- Job: holds the fixed end of the spring damper that loads a tracked robot's idler fork.
- Datum: outer face of the side plate. Plate and hull wall behind it are 9 mm thick together, with a 12.3 mm hole in the plate and 13 mm in the wall. An M12 lock nut, 14.4 mm high, fits inside.
- The damper's eye has a 10 mm bore, is 12 mm wide, and its middle lies 131 mm out from the datum. It swings about 10°.
- Load: 200 N at rest, 370 N at the fork's upper stop, square to the anchor's axis.
- Room: 40 mm diameter round the axis, up to 115 mm from the datum. Beyond that the damper's spring seat, 32 mm in diameter, swings past 14 mm from the axis.
- The damper must come off from outside with hand tools.
- Wet, muddy, −20 to 60 °C.
- 100 a year.

The load hangs far out: 370 N x 131 mm = 48 N m at the plate. A plain 12 mm stud would bend at its thread, so the body is 24 mm hexagon bar, 125 mm long, seated on the plate. It sees about 34 MPa there. The nut must clamp with more than 48 / 0.012 = 4 kN to keep the foot from tipping; 40 N m on an M12 gives about 17 kN.

C45 hexagon is turned at both ends only, and its flats take the spanner. The M12 end is 26 mm long: 9 mm of wall, 14.4 mm of nut and 2.6 mm over. The outer end is a 9.95 mm journal for the eye, with an 8 mm groove for an E-clip that leaves 0.3 mm of end play. Zinc plating keeps off rust.

The last 12 mm of the hexagon are turned down to 22 mm round, which leaves the damper's spring seat 3 mm. The hexagon's corners reach 13.86 mm from the axis; they would leave it 0.14 mm, and tolerances and wear can use that up.

The model, in CadQuery:

```python
"""Shock anchor. Its axis is z, which runs outward from the robot's middle; the datum, the side plate's outer face, lies at z = 188."""

import math
import cadquery as cq


RUN = 0.05
END_PLAY = 0.3
HULL_X = 182
HULL_T = 3
WALL_X = HULL_X - HULL_T
PLATE_T = 6
PLATE_X = HULL_X + PLATE_T
SHOCK_EYE = 12
SHOCK_PIN = 10
IDLER_SHOCK_X = 319
ANCHOR_CLIP_X = IDLER_SHOCK_X + SHOCK_EYE / 2 + END_PLAY
NECK_D, NECK_L = 22, 12  # the hexagon's outer end, turned round to clear the damper's spring seat


def hexagon(flats, z0, z1):
    return cq.Workplane("XY", origin=(0, 0, z0)).polygon(6, 2 * flats / math.sqrt(3)).extrude(z1 - z0)


LOCK_NUTS = {3: (5.5, 2.4, 4), 4: (7, 3.2, 5), 5: (8, 4.7, 6.2), 6: (10, 5.2, 7), 8: (13, 6.8, 9.2), 12: (18, 10.8, 14.4), 16: (24, 14.8, 19.6)}


def pin_root(thread, flats, shoulder, washers=0):
    """The threaded end that passes side plate and hull, and the hexagon that seats on the plate."""
    end, seat = WALL_X - washers - LOCK_NUTS[thread][2] - 2.6, PLATE_X + washers
    stud = (
        cq.Workplane("XY", origin=(0, 0, end))
        .circle(thread / 2)
        .extrude(seat - end)
        .faces("<Z")
        .edges()
        .chamfer(1.2)
    )
    return stud.union(hexagon(flats, seat, shoulder))


def clip_groove(z):
    return cq.Workplane("XY", origin=(0, 0, z - 0.05)).circle((SHOCK_PIN + 1) / 2).circle(8 / 2).extrude(1.1)  # DIN 6799


def journal(d, z0, z1):
    """A plain seat with a lead-in at its end z1."""
    return cq.Workplane("XY", origin=(0, 0, z0)).circle(d / 2).extrude(z1 - z0).faces(">Z").edges().chamfer(0.5)


anchor = (
    pin_root(12, 24, IDLER_SHOCK_X - SHOCK_EYE / 2 - NECK_L)
    .union(journal(NECK_D, IDLER_SHOCK_X - SHOCK_EYE / 2 - NECK_L, IDLER_SHOCK_X - SHOCK_EYE / 2))
    .union(journal(SHOCK_PIN - RUN, IDLER_SHOCK_X - SHOCK_EYE / 2, ANCHOR_CLIP_X + 3.5))
    .cut(clip_groove(ANCHOR_CLIP_X))
)

result = anchor
```
